- Couples a gearhead to the universal joint that turns a picking robot's tool.
- Datum: the gearhead's output face, positive downward.
- Gearhead: ISO 9409-1-25-4-M4, with four M4 and a 4 mm dowel on a 25 circle; recess 16 across, 4 deep.
- Universal joint: hub 16 outside, its end at +4; bore 10 × 14 deep; a 3 mm cross pin sits 7 from the hub's end. Two M4 set screws in the hub, a right angle apart and 10 from its end, clamp what enters the bore.
- Flange and joint come out together, downward through a 36 bore, so that the joint can be changed. The tool's zero must survive this.
- Torque: 7 Nm peak, reversing.
- Sits above open goods; no rust.
- 120 a year.

The worn joint has to leave through a 36 mm bore with its screws reached from below, and that sets the rim. M4 heads are 7 mm across on the 25 mm circle. They clear the joint's 16 mm hub by 1 mm and end at 32 mm, so a 33 mm rim carries them and still passes the bore.

The rim is 4 mm thick. Below it a stub of 9.98 mm, 13.5 mm long, enters the joint and is cross-drilled for the 3 mm pin. The joint's set screws clamp the stub, so that the pin bears no reversing load. At 7 Nm the full stub sees 36 MPa in shear. The pin hole raises that locally, which stainless 303 can bear, and it needs no coat above the goods.

A dowel keeps the tool's zero. The pilot enters with it, so it is 15.92 mm, 0.08 under the recess, to allow for scatter between the two. The part is turned from bar and drilled in a jig.

CAD program (OpenSCAD, mm):

```openscad
// Joint flange. Here z points up, and the gearhead's output face lies at z = 36.

$fn = 96;
eps = 0.01;

EDGE = 0.5;  // lead-in on the stub and the pilot
CLEAR_M4 = 4.5;
DOWELLED_SLIP = 0.08;  // off a pilot that enters a bought flange together with a dowel: it takes up the scatter of their distance

function polar(r, angle) = [r * cos(angle), r * sin(angle)];
function circle_of(count, across, first = 0) =
    [for (k = [0 : count - 1]) polar(across / 2, first + 360 * k / count)];

JOINT_BORE = 10;
JOINT_HALF = 26;
JOINT_DEPTH = 14;
JOINT_PIN_Z = 19;
JOINT_PIN_D = 3;
UPPER_JOINT_Z = 6;
JOINT_FLANGE_D = 33;
JOINT_FLANGE_T = 4;
JOINT_FLANGE_Z = UPPER_JOINT_Z + JOINT_HALF;
GEARHEAD_OUTPUT_Z = JOINT_FLANGE_Z + JOINT_FLANGE_T;
FLANGE_PILOT = 16;
FLANGE_PILOT_DEPTH = 4;
FLANGE_SCREWS = circle_of(4, 25, 45);
FLANGE_PIN = [12.5, 0];
FLANGE_PIN_D = 4;
FLANGE_EDGE = 0.3;

stub = JOINT_BORE - 0.02;
tip = JOINT_FLANGE_Z - JOINT_DEPTH + 0.5;
pilot = FLANGE_PILOT - DOWELLED_SLIP;
top = GEARHEAD_OUTPUT_Z + FLANGE_PILOT_DEPTH - 1;

// Half the section of the round piece, through [radius, z].
module section() {
    polygon([
        [0, tip],
        [stub / 2 - EDGE, tip],
        [stub / 2, tip + EDGE],
        [stub / 2, JOINT_FLANGE_Z],
        [JOINT_FLANGE_D / 2 - FLANGE_EDGE, JOINT_FLANGE_Z],
        [JOINT_FLANGE_D / 2, JOINT_FLANGE_Z + FLANGE_EDGE],
        [JOINT_FLANGE_D / 2, GEARHEAD_OUTPUT_Z - FLANGE_EDGE],
        [JOINT_FLANGE_D / 2 - FLANGE_EDGE, GEARHEAD_OUTPUT_Z],
        [pilot / 2, GEARHEAD_OUTPUT_Z],
        [pilot / 2, top - EDGE],
        [pilot / 2 - EDGE, top],
        [0, top]
    ]);
}

// Holes through the flange at the given places.
module flange_holes(d, places) {
    for (p = places)
        translate([p[0], p[1], JOINT_FLANGE_Z - eps])
            cylinder(d = d, h = JOINT_FLANGE_T + 2 * eps);
}

// A hole along x, right through.
module across(d, z, length = 60) {
    translate([0, 0, z])
        rotate([0, 90, 0])
            cylinder(d = d, h = length, center = true);
}

difference() {
    rotate_extrude() section();
    flange_holes(CLEAR_M4, FLANGE_SCREWS);
    flange_holes(FLANGE_PIN_D, [FLANGE_PIN]);
    across(JOINT_PIN_D, UPPER_JOINT_Z + JOINT_PIN_Z);
}
```
